Design the sealing insert for a CF25 vacuum port. It ends the valve's pipe and bites into the copper gasket, while a separate bolt ring turns freely round it until the bolts are tightened. The port's face is the datum.

- The bolt ring has a 33 mm recess, which also centres the gasket. The recess ends 7.6 mm behind the face at a shoulder with a 26 mm bore. This shoulder draws the insert toward the gasket.
- ISO 3669 puts the knife tip on 27.7 mm diameter, 0.65 mm behind the face, with an outer flank of 20°.
- The pipe is 304 stainless, 25.4 mm outside and 22.2 mm inside. It ends square, 4.3 mm behind the face, and must join the insert without a leak.
- Helium leakage of the whole valve body may reach 5e-9 mbar l/s at 1e-9 mbar. No pocket may be trapped on the vacuum side.
- The port is baked at 150 °C.
- 600 are needed a year.

Because the bolt ring must turn, the knife edge belongs on a piece of its own, fixed to the pipe. I turn it from 304 bar: it welds to the 304 pipe without filler and is much harder than the copper it has to cut.

The outside is 32.9 mm, which leaves 0.1 mm of play in the recess. The back sits on the shoulder and the knife tip stands 6.95 mm above it, which puts the tip 0.65 mm behind the face.

A socket 25.5 mm wide and 3.3 mm deep takes the pipe. Beyond it the bore narrows to 22.2 mm, flush with the pipe's bore. The joint therefore opens into the bore, where a torch can reach it from the vacuum side and close the gap.

The knife has a 20° outer flank and a 70° inner one. Both are turned last, in one chucking, so that they meet in a true circle. The insert is electropolished for the vacuum with its edge masked, as polishing would round it.

The part in CadQuery (millimetres):

```python
"""Flange insert. The back of the bolt ring is at z = 0; the port's face is at z = 11.9 and looks toward +z."""

from math import radians, tan
import cadquery as cq

EDGE = 0.3  # broken edges
PLAY = 0.1  # on diameter, in spigots and weld sockets
FLANGE_T = 11.9
GASKET_D, GASKET_FLOOR = 33, 1.2
KNIFE_D, KNIFE_UNDER, KNIFE_OUT, KNIFE_IN = 27.7, 0.65, 20, 70  # flanks in degrees from the face
INSERT_Z = 4.3
SET_BACK = 4.3  # from the face to the tube's end
TUBE_D, TUBE_WALL = 25.4, 1.6
TUBE_BORE = TUBE_D - 2 * TUBE_WALL
KNIFE_Z, FLOOR_Z, INSERT_D = FLANGE_T - KNIFE_UNDER, FLANGE_T - GASKET_FLOOR, GASKET_D - PLAY
KNIFE = [
    (KNIFE_D / 2 - (KNIFE_Z - FLOOR_Z) / tan(radians(KNIFE_IN)), FLOOR_Z), (KNIFE_D / 2, KNIFE_Z),
    (INSERT_D / 2, KNIFE_Z - (INSERT_D - KNIFE_D) / 2 * tan(radians(KNIFE_OUT)))]

socket = cq.Workplane("XY").circle((TUBE_D + PLAY) / 2).extrude(FLANGE_T - SET_BACK)

result = (
    cq.Workplane("XZ")
    .polyline([(TUBE_BORE / 2, INSERT_Z), (TUBE_BORE / 2, FLOOR_Z), *KNIFE, (INSERT_D / 2, INSERT_Z)])
    .close()
    .revolve(360, (0, 0, 0), (0, 1, 0))
    .cut(socket)
    .faces("<Z")
    .edges(cq.selectors.RadiusNthSelector(-1))
    .chamfer(EDGE)
)
```
